The deck is the floor of a small fan-driven toy car and holds its wooden pieces, all 2.5 mm thick. Datum: middle of the top face, x lengthwise, y across.

- Two rails below: tabs 20 long and 2.5 deep at x = ±44.5, y = ±21.75, lying along x.
- Motor post at x = -45: tab 13 long, across. Its brace crosses it there with a tab 14 long, lengthwise. Both are 2.5 deep.
- A lift-out baffle at x = 36: tab 22 long, 3.2 deep, its ends tapering 0.4 over the last 1.2. It stands across or lengthwise, and pulls out by hand at 1 to 5 N after many changes.
- Two strips of tape for a cell holder stick below, 12 wide at y = ±9, from x = -13 to 32. The holder's switch knob reaches x = 63.5 and needs shelter.
- Fixed pieces hold without glue or screws.
- A hand leans on the middle with 100 N.
- Dry rooms; 50,000 a year.

The wooden pieces all meet the deck with flat tabs, so I laser cut it from 2.5 mm plywood, in which the fixed tabs end flush. At 130 long it covers the switch knob by 1.5, and at 53 wide it leaves 3.5 of wood outside the rail slots.

Fixed slots are 2.45 wide and 0.2 shorter than their tabs, so they grip. The post and its brace share one cross-shaped slot.

The baffle would soon wear a tight slot loose. Its two crossed seats are therefore 2.6 wide, and one end of each is a spring finger, 3 wide and 17 long, that the tab pushes aside by 0.3. The straight one strains 3 x 0.3 x 3/(2 x 15.25²) = 0.6 %. It runs lengthwise, with the face grain. The other lies across the grain, so I fold it into two legs, 2 apart, that share the bending. The pull-out force is to be tested, as is the panel under the leaning hand.

The part in CadQuery (millimetres):

```python
"""Deck. Its underside lies on z = 0, so the brief's datum, the top face, is at z = 2.5."""

import cadquery as cq

LENGTH = 130
PLY = 2.5
FACE_GRIP, END_GRIP = 0.05, 0.2  # a fixed slot is this much narrower than the sheet, and shorter than its tab
SLOT = PLY - FACE_GRIP
CORNER_R = 3
DECK_W = 53
RAIL_SPAN = 46
RAIL_Y = (RAIL_SPAN - PLY) / 2
RAIL_TAB, RAIL_TAB_PITCH = 20, 89
POST_X = -45
POST_TAB = 13
GUSSET_TAB = 14
BAFFLE_X = 36
BAFFLE_TAB = 22
BAFFLE_PLAY = 0.1  # on the tab's faces, over the sheet as measured
FINGER_L, FINGER_W, FINGER_PRESS, FINGER_SLIT = 17, 3, 0.3, 0.8
SEAT_TURNS = (0, 90)  # across the stream, and edge-on
FINGER_FOLDED, FOLD_GAP = (False, True), 2  # the edge-on finger lies across the face grain, so it is folded into two legs that share the bending


def baffle_seat(folded):
    """A slot along y. Its -y end is the tip of a finger that runs toward +x between two slits; a folded one turns there and runs back to its root."""
    face, end = (PLY + BAFFLE_PLAY) / 2, BAFFLE_TAB / 2
    nose = FINGER_PRESS - end
    span = 2 * FINGER_W + FOLD_GAP if folded else FINGER_W
    root_x, mid_y = FINGER_SLIT - face, nose - span / 2
    slit_y = (span + FINGER_SLIT) / 2
    seat = (
        cq.Workplane("XY")
        .moveTo(0, (end + nose) / 2)
        .rect(2 * face, end - nose)
        .extrude(PLY)
        .moveTo(-face + FINGER_SLIT / 2, nose - FINGER_W / 2)
        .rect(FINGER_SLIT, FINGER_W + 2 * FINGER_SLIT)
        .extrude(PLY)
        .pushPoints([(root_x + FINGER_L / 2, mid_y + y) for y in (-slit_y, slit_y)])
        .slot2D(FINGER_L + FINGER_SLIT, FINGER_SLIT)
        .extrude(PLY)
    )
    if folded:
        bend = FINGER_L - FINGER_W - (FINGER_SLIT + FOLD_GAP) / 2
        seat = (
            seat.moveTo(root_x + FINGER_L, mid_y)
            .slot2D(span + 2 * FINGER_SLIT, FINGER_SLIT, 90)
            .extrude(PLY)
            .moveTo(root_x + bend, mid_y)
            .circle(FOLD_GAP / 2)
            .extrude(PLY)
            .moveTo(root_x + (bend - FINGER_SLIT) / 2, mid_y)
            .rect(bend + FINGER_SLIT, FOLD_GAP)
            .extrude(PLY)
        )
    return seat


deck = (
    cq.Workplane("XY")
    .rect(LENGTH, DECK_W)
    .extrude(PLY)
    .edges("|Z")
    .fillet(CORNER_R)
)
deck = (
    deck.pushPoints([(x, y) for x in (-RAIL_TAB_PITCH / 2, RAIL_TAB_PITCH / 2) for y in (-RAIL_Y, RAIL_Y)])
    .rect(RAIL_TAB - END_GRIP, SLOT)
    .cutBlind(PLY)
    # cross slot for post and gusset
    .moveTo(POST_X, 0)
    .rect(SLOT, POST_TAB - END_GRIP)
    .cutBlind(PLY)
    .moveTo(POST_X, 0)
    .rect(GUSSET_TAB - END_GRIP, SLOT)
    .cutBlind(PLY)
)
for turn, folded in zip(SEAT_TURNS, FINGER_FOLDED):
    deck = deck.cut(
        baffle_seat(folded).rotate((0, 0, 0), (0, 0, 1), turn).translate((BAFFLE_X, 0, 0))
    )

result = deck
```
